Our female doll wears a two-tier skirt, and this is the upper tier over one side of her. The same piece, turned half round, covers the other side, so make 600 a year. It should stay open in the middle, front and back.

Datum is midway between her hips. Her chest is 27 mm wide and 14 mm deep, flat in front and behind, with one layer of 0.4 mm cloth already on it. The waistband sits 18 mm up, where a sash will cover the seam. The lower tier's hem is 28.5 mm below datum, and about 20 mm of it should show. Her arms hang just outside: 22 mm from the middle at hip height, 25 mm at 8 mm lower. Her thighs kick 45° both ways and may brush the cloth. She weighs only 26 g, so keep it light.

The skirt has to keep its flare while she hops, yet give when a thigh brushes it. Thin cloth, 0.4 mm and starched, does both and weighs next to nothing. It is gathered over a fluted former, which repeats the same folds on every piece without costly tooling.

It runs from the band at +18 mm to a level hem at -8 mm, which leaves 20.5 mm of the lower tier in view. The top lies flat on the chest, so the sash can cover it neatly. Below that it widens to 19.4 mm from the middle at hip height and 22.8 mm at the hem, inside the arms.

The folds follow ten to the full round and grow to 1.6 mm deep at the hem in front and behind. At the sides they are a quarter of that, where the arms hang. The edge stops 0.6 mm short of the middle, so two pieces leave a 1.2 mm slit.

The model, in CadQuery:

```python
"""Overskirt."""

from math import cos, hypot, radians, sin, sqrt
import cadquery as cq

CHEST_R = 13.5
CHEST_HALF_T = 7
CLOTH = 0.4
BAND_Z = 18
OVERSKIRT = dict(rows=[(BAND_Z, 0, 0, 0), (14, 0, 0, 0), (8, 15.1, 10.8, 0.4), (0, 19.4, 13.6, 1.2), (-8, 22.8, 15.2, 1.6)], folds=10, layer=1)
SKIRT_SLIT = 1.2


def polar(r, angle):
    return (r * cos(radians(angle)), r * sin(radians(angle)))


def row_at(rows, at):
    """A row between the given ones, which are sorted by their first size, on curves that never overshoot them."""
    rates = [[(v - u) / (b[0] - a[0]) for u, v in zip(a, b)] for a, b in zip(rows, rows[1:])]
    slopes = [rates[0], *([2 * p * q / (p + q) if p * q > 0 else 0 for p, q in zip(a, b)] for a, b in zip(rates, rates[1:])), rates[-1]]
    k = max([0] + [i for i, row in enumerate(rows[:-1]) if row[0] <= at])
    h = rows[k + 1][0] - rows[k][0]
    t = (at - rows[k][0]) / h
    return [(1 + 2 * t) * (1 - t) ** 2 * a + t * (1 - t) ** 2 * h * p + t * t * (3 - 2 * t) * b + t * t * (t - 1) * h * q
            for a, b, p, q in zip(rows[k], rows[k + 1], slopes[k], slopes[k + 1])]


def closed_curve(points):
    edge = cq.Edge.makeSpline([cq.Vector(*p) for p in points], periodic=True, parameters=list(range(len(points) + 1)))
    return cq.Wire.assembleEdges([edge])


def fold_radius(garment, z, angle):
    """How far the inner face of a gathered garment lies from its axis, at a height and an angle from its right side."""
    _, wide, deep, gather = row_at([(at, wide or CHEST_R, deep or CHEST_HALF_T, gather) for at, wide, deep, gather in garment["rows"][::-1]], z)
    c, s = abs(cos(radians(angle))), abs(sin(radians(angle)))
    r = wide * deep / hypot(deep * c, wide * s)
    # it lies on the chest, hangs fuller than an ellipse, and the arms press its sides flat
    under = garment["layer"] * CLOTH
    r = max(r * (1 + 0.2 * (c * s) ** 2), min(CHEST_R + under, (CHEST_HALF_T + under) / max(s, 0.01)))
    gather *= 0.25 + 0.75 * s**2
    wave = sin(radians(garment["folds"] * angle + 50 * sin(radians(3 * angle + 25 * garment["folds"]))))
    return r + gather * (1 + wave) / 2


def fold_point(garment, z, angle, out=0, steepest=2):
    """A point on the garment's inner face, or on a face so far out from it."""
    r = fold_radius(garment, z, angle)
    down = (fold_radius(garment, z - 0.3, angle) - fold_radius(garment, z + 0.3, angle)) / 0.6
    along = (fold_radius(garment, z, angle + 3) - fold_radius(garment, z, angle - 3)) / (r * radians(6))
    return (*polar(r + out * min(sqrt(1 + down**2 + along**2), steepest), angle), z)


def former(garment, top, hem, out=0):
    """The solid within the garment's inner face, or within a face so far out from it."""
    return cq.Solid.makeLoft([closed_curve([fold_point(garment, top + (hem - top) * i / 15, 4 * k, out, 1.5) for k in range(90)]) for i in range(16)])


def gathered(garment):
    """A ring of cloth in folds, between an inner and an outer loft."""
    top, hem = garment["rows"][0][0], garment["rows"][-1][0]
    outer, inner = (sorted(former(garment, top, hem, out).Faces(), key=lambda f: f.Center().z) for out in (CLOTH, 0))
    hem_edge, top_edge = (cq.Face.makeFromWires(outer[end].outerWire(), [inner[end].outerWire()]) for end in (0, -1))
    cloth = cq.Solid.makeSolid(cq.Shell.makeShell([outer[1], inner[1], hem_edge, top_edge]))
    return cq.Workplane(obj=cloth)


garment = OVERSKIRT

right_side = cq.Workplane("YZ", origin=(SKIRT_SLIT / 2, 0, 0)).rect(60, 60).extrude(30)
panel = gathered(garment).intersect(right_side, clean=False)

result = panel
```
